- Job: the beam of one section of an overhead crane runway.
- Ends: a 25 mm flange closes each end. The flanges' outer faces are 5,494.6 mm apart.
- Top: two rails run along it, their outer edges 140 mm either side of its middle. Their seats cover the strips from 37 to 94 mm from the middle. A rack's support stands between them.
- Supports: columns up to 5.6 m apart.
- Load: 25 kN from one bridge truck; two bridges may stand side by side.
- Room: rollers pass under the rail edges and dip 37 mm below the beam's top, so it stays within 116 mm of its middle there.
- Indoors, dry. The shop's saw takes 6 m.
- 40 a year.

The beam is bent by the trucks and twisted when one rail carries more than the other, so a closed section suits it. I take S355 hollow section, 203.2 x 254 x 9.5 mm, with the long side upright.

With 25 kN in the middle of a 5.6 m bay, taken as simply supported, the stress is 35 kN m / 589 cm³ = 59 MPa and the sag about 6 mm. A second bridge at most doubles this, still well below the steel's 355 MPa.

The width leaves 15 mm on each side to the rollers, so they pass freely. It also puts a wall close under each rail seat.

The piece is sawn square to 5,444.6 mm, the flange distance less two flanges. It has no holes of its own.

The part in CadQuery (millimetres):

```python
"""Short runway tube."""

import math
import cadquery as cq

T25 = 25.4
FACED = 0.4
MODULE = 4
RACK_PITCH = math.pi * MODULE
RACK_L = 159 * RACK_PITCH
RAIL_PITCH = RACK_L / 4
SHORT = 11 * RAIL_PITCH
RUNWAY = dict(w=203.2, h=254, wall=9.525, r=19)
SPLICE_T = T25 - FACED


def rounded_bar(length, w, h, r):
    """A solid bar along X, w along Y and h along Z, with its long edges rounded."""
    return cq.Workplane("XY").box(length, w, h).edges("|X").fillet(r)


length = SHORT - 2 * SPLICE_T
w, h, wall, r = RUNWAY["w"], RUNWAY["h"], RUNWAY["wall"], RUNWAY["r"]

tube = rounded_bar(length, w, h, r).cut(
    rounded_bar(length, w - 2 * wall, h - 2 * wall, r - wall)
)

result = tube
```
